Last but one in a servo's reduction, this wheel receives up to 0.98 N m, with shocks when a car hits something. Its driver has nine teeth of module 0.4 at 25 degrees, shifted out by 0.55 module, and stands 6.6 mm away; the ratio is 24 : 9. The torque must pass without slip to a pinion on the same axis, whose 11 teeth (module 0.4, shifted out by 0.6) are turned down to 4.6 mm across for 2.25 mm beyond a shoulder. Above the shoulder there is 2.5 mm to the cover, and the case clears a radius of 5.28 mm. The gears run in grease at up to 440 rpm. Make 6,000 a year.

A torque of 0.98 N m at the 4.8 mm pitch radius is a tooth force of 204 N, so I use all of the 2.25 mm spigot as face width. The 24 teeth of module 0.4 are shifted in by 0.55 to suit the driver; tips are at 4.98 mm radius and roots at 4.08.

A smooth press fit would hang all the torque on friction. I broach 11 seats, 4.588 mm across in a 4.3 mm bore, so the pinion's turned-down teeth key the wheel as well. With half of them bearing, their flanks see about 280 MPa. The 0.012 mm press only centres and steadies it, and 1.79 mm of ring outside the seats carries its hoop stress.

The steel is 16MnCr5, broached and hobbed soft, then case-hardened, with ground faces. The quench can take much of a 0.012 mm press, so the broach allows for it, and each lot of wheels is gauged once it is hard and the pinions' spigots are ground to suit. A 0.25 mm cone guides the pinion in.

The model, in build123d:

```python
"""Fourth wheel, drawn upside down: z = 0 is the face toward the cover, and the pinion enters at z = 2.25, where its shoulder comes to rest."""

import math
from collections import namedtuple
from build123d import *

def polar(radius, angle, centre=(0, 0)):
    return centre[0] + radius * math.cos(math.radians(angle)), centre[1] + radius * math.sin(math.radians(angle))


class Gear(namedtuple("Gear", "module teeth shift low high")):
    """Involute teeth that stand from the height low to the height high."""

    pitch_r = property(lambda g: g.module * g.teeth / 2)
    tip_r = property(lambda g: g.pitch_r + g.module * min(1 + g.shift, MOST_ADDENDUM))
    root_r = property(lambda g: g.pitch_r + g.module * (g.shift - 1.25))
    base_r = property(lambda g: g.pitch_r * math.cos(math.radians(PRESSURE_ANGLE)))
    face = property(lambda g: g.high - g.low)


Compound_gear = namedtuple("Compound_gear", "wheel pinion spigot_d pin_d pin_length play")
PRESSURE_ANGLE, MOST_ADDENDUM, BACKLASH = 25, 1.3, 0.01  # the pinions are shifted out and topped, for stout teeth on a thick rim
THIRD_SHIFT = 0.55
FOURTH_SHIFT = 0.6
REAMED_PLAY = 0.02
KEY_H, KEY_PLAY, SPIGOT_PRESS, SPIGOT_LEAD_IN = 0.15, 0.03, 0.012, 0.25  # the press is on the diameter
FOURTH = Compound_gear(Gear(0.4, 24, -THIRD_SHIFT, 18.6, 20.85), Gear(0.4, 11, FOURTH_SHIFT, 13.25, 18.6), 4.6, 2, 16, REAMED_PLAY)


def flank_angle(gear, radius, wider=0.0):
    """Half the angle that a tooth takes at this radius."""
    involute = lambda angle: math.tan(angle) - angle
    pressure = math.radians(PRESSURE_ANGLE)
    thickness = gear.module * (math.pi / 2 + 2 * gear.shift * math.tan(pressure)) - BACKLASH + wider
    return math.degrees(thickness / (2 * gear.pitch_r) + involute(pressure) - involute(math.acos(min(gear.base_r / radius, 1))))


def teeth_plan(gear, wider=0.0):
    """All teeth of a gear, the first on +x; drawn wider, they give the room for these teeth."""
    start_r, pitch = max(gear.base_r, gear.root_r), 360 / gear.teeth
    flank = (start_r, (2 * start_r + gear.tip_r) / 3, gear.tip_r)
    with BuildSketch() as plan:
        with BuildLine():
            for middle in (k * pitch for k in range(gear.teeth)):
                edge = lambda radius, side, turn=0: polar(radius, middle + turn + side * flank_angle(gear, radius, wider))
                for side in (-1, 1):
                    ThreePointArc(*(edge(radius, side) for radius in flank))
                    if start_r > gear.root_r:
                        Line(edge(gear.root_r, side), edge(start_r, side))
                ThreePointArc(edge(gear.tip_r, -1), polar(gear.tip_r, middle), edge(gear.tip_r, 1))
                ThreePointArc(edge(gear.root_r, 1), polar(gear.root_r, middle + pitch / 2), edge(gear.root_r, -1, pitch))
        make_face()
    return plan.sketch


def wheel_bore_d(stage):
    return stage.spigot_d - 2 * KEY_H


def seats_plan(stage):
    """The splined bore of a wheel, with a seat for each turned-down tooth of its pinion."""
    with BuildSketch() as plan:
        add(teeth_plan(stage.pinion, KEY_PLAY))
        Circle((stage.spigot_d - SPIGOT_PRESS) / 2, mode=Mode.INTERSECT)
        Circle(wheel_bore_d(stage) / 2)
    return plan.sketch


def countersunk(at, z, diameter, width, way=1):
    """The lead-in of a hole that goes from the height z upward (way 1) or downward (-1)."""
    return Solid.make_cone(diameter / 2 + width, diameter / 2, width, Plane((*at, z), z_dir=(0, 0, way)))


stage = FOURTH

with BuildPart() as gear:
    with BuildSketch():
        add(teeth_plan(stage.wheel))
        add(seats_plan(stage), mode=Mode.SUBTRACT)
    extrude(amount=stage.wheel.face)
    add(countersunk((0, 0), stage.wheel.face, wheel_bore_d(stage), SPIGOT_LEAD_IN, way=-1), mode=Mode.SUBTRACT)

result = gear.part
```
